Four wheels guide the lower run of a mower's rubber track. They sit between two cheeks 90 mm apart; this is the cheek nearer the body. Positions are (y rearward, z above ground) in mm.

- Idler axles at (−405, 112) and (452, 112), each adjustable by 40 along y to tension the track.
- Roller axles at (−82, 97) and (171, 97), fixed.
- All axles are held by M12 bolts from outside the cheeks.
- A horizontal shelf above, underside at z 147, runs from y −385 to 452 and carries the cheek.
- Tensioner lugs, 34 high, are attached at z 112, y −280 and 367.
- The track's horns reach z 58 on the lower run.
- Worst load: 2.7 kN on one idler, shared by both cheeks.
- Mud, stones and water; 600 pieces a year.

Half of 2.7 kN reaches this cheek. Even if the M12 bolt bears directly on the slot's edge, 1350 / (12 × 3) = 38 MPa, so 3 mm S235 is enough. The profile is flat and is laser cut, with slots and holes in the same pass so that the wheels line up.

The body is a band 70 mm high with round ends, from z 73 to 143. Its lower edge stays 15 mm above the track's horns. The round ends run past the idler slots and leave no corner to catch stones.

Each idler slot is 13 mm wide, with 40 mm between its end centres, which gives the whole adjustment. The rollers need none and get plain 13 mm holes.

Along the shelf, a straight strip raises the top edge to z 147. The cheek therefore meets the shelf's underside over 837 mm and can be welded there.

CAD program (CadQuery, mm):

```python
"""Inner cheek, drawn lying flat: x is the brief's y (rearward), y is its z (above ground)."""

import cadquery as cq

CLEAR = {3: 3.4, 4: 4.5, 5: 5.5, 6: 6.6, 8: 9, 10: 11, 12: 13, 16: 16.5}  # holes for screws
TRACK_T = 20
TRACK_LUG = 12
IDLER_R = 80
ROLLER_R = 65
IDLER_Y, ROLLER_Y = (-405, 452), (-82, 171)
IDLER_Z, ROLLER_Z = IDLER_R + TRACK_T + TRACK_LUG, ROLLER_R + TRACK_T + TRACK_LUG
BEAM_T = 3
BEAM_Z = 150
CHEEK_Z = 73
CHEEK_R = 35
CHEEK_PAST = 17
SHELF_Y = (-385, 452)
TENSION_SLOT = 40
AXLE_THREAD = 12


def cheek():
    """The plate on each side of the wheels: slots for the idlers, holes for the rollers."""
    ends = (IDLER_Y[0] - CHEEK_PAST, IDLER_Y[1] + CHEEK_PAST)
    return (
        cq.Workplane("XY")
        .moveTo(sum(ends) / 2, CHEEK_Z + CHEEK_R)
        .slot2D(ends[1] - ends[0] + 2 * CHEEK_R, 2 * CHEEK_R)
        .pushPoints([(y, IDLER_Z) for y in IDLER_Y])
        .slot2D(TENSION_SLOT + CLEAR[AXLE_THREAD], CLEAR[AXLE_THREAD])
        .pushPoints([(y, ROLLER_Z) for y in ROLLER_Y])
        .circle(CLEAR[AXLE_THREAD] / 2)
        .extrude(BEAM_T / 2, both=True)
    )


shelf_edge = (
    cq.Workplane("XY")
    .moveTo(sum(SHELF_Y) / 2, BEAM_Z - BEAM_T - 10 / 2)
    .rect(SHELF_Y[1] - SHELF_Y[0], 10)
    .extrude(BEAM_T / 2, both=True)
)

result = cheek().union(shelf_edge)
```
